- The layer under the wearer's foot in a shoe that weighs his step.
- It lies on a separate metal foot plate and on the fixed rim round it, both level, with a 1 mm gap between them.
- Eight M3 button heads, 1.65 mm high, stand up from the rim, the outermost 42 mm from the middle.
- Datum: the point under the ankle; x to the rear.
- The upper's outer skin at this height runs round two circles: radius 55 at x = -163 and radius 42 at x = 37. Its wall is 2 mm thick.
- The foot's force has to reach the plate, not the rim.
- Sweat and damp; replaced when worn.
- Quantity: 40 a year.

Three things lie under this piece that a foot shouldn't feel: a gap, a moving edge and eight screw heads. A 4 mm foam sheet covers them all. The heads stand 1.65 mm high, so over half the foam's thickness is left above them.

Foam also bends easily across the 1 mm gap, so the plate can sink onto its load cells while the rim stays still. A stiff board would bridge the two and carry part of the step past the cells.

The outline follows the upper's skin, 2.5 mm inside it: 2 mm for the wall and 0.5 mm of play, so it lies flat without curling up at the sides. That makes it 292 mm long. It is cut from flat sheet, and its symmetrical shape fits left and right shoes.

The model, in CadQuery:

```python
"""Insole."""

import math
import cadquery as cq

LEAD = 0.5
INSOLE_T = 4
UPPER = [(48, -218, 55, 79, 42), (60, -213, 53, 78, 42), (71, -200, 50, 77, 42), (82, -172, 45, 76, 42), (95, -145, 42, 74, 42),
         (114, -126, 42, 71, 42), (137, -104, 42, 68, 42), (162, -79, 42, 67, 42), (196, -64, 42, 67, 42)]  # z, toe, its radius, heel, its radius
UPPER_WALL = 2


def egg(first, second, less=0):
    """An outline round two circles (x, y, radius) on the x axis."""
    (a, _, r), (b, _, s) = first, second
    r, s = r - less, s - less
    lean = (r - s) / (b - a)
    rise = math.sqrt(1 - lean**2)
    return (
        cq.Workplane("XY")
        .moveTo(a + r * lean, r * rise)
        .threePointArc((a - r, 0), (a + r * lean, -r * rise))
        .lineTo(b + s * lean, -s * rise)
        .threePointArc((b + s, 0), (b + s * lean, s * rise))
        .close()
    )


def last_section(row, out):
    z, toe, r, heel, s = row
    return egg((toe + r, 0, r), (heel - s, 0, s), -out)


result = last_section(UPPER[0], -UPPER_WALL - LEAD).extrude(INSOLE_T)
```
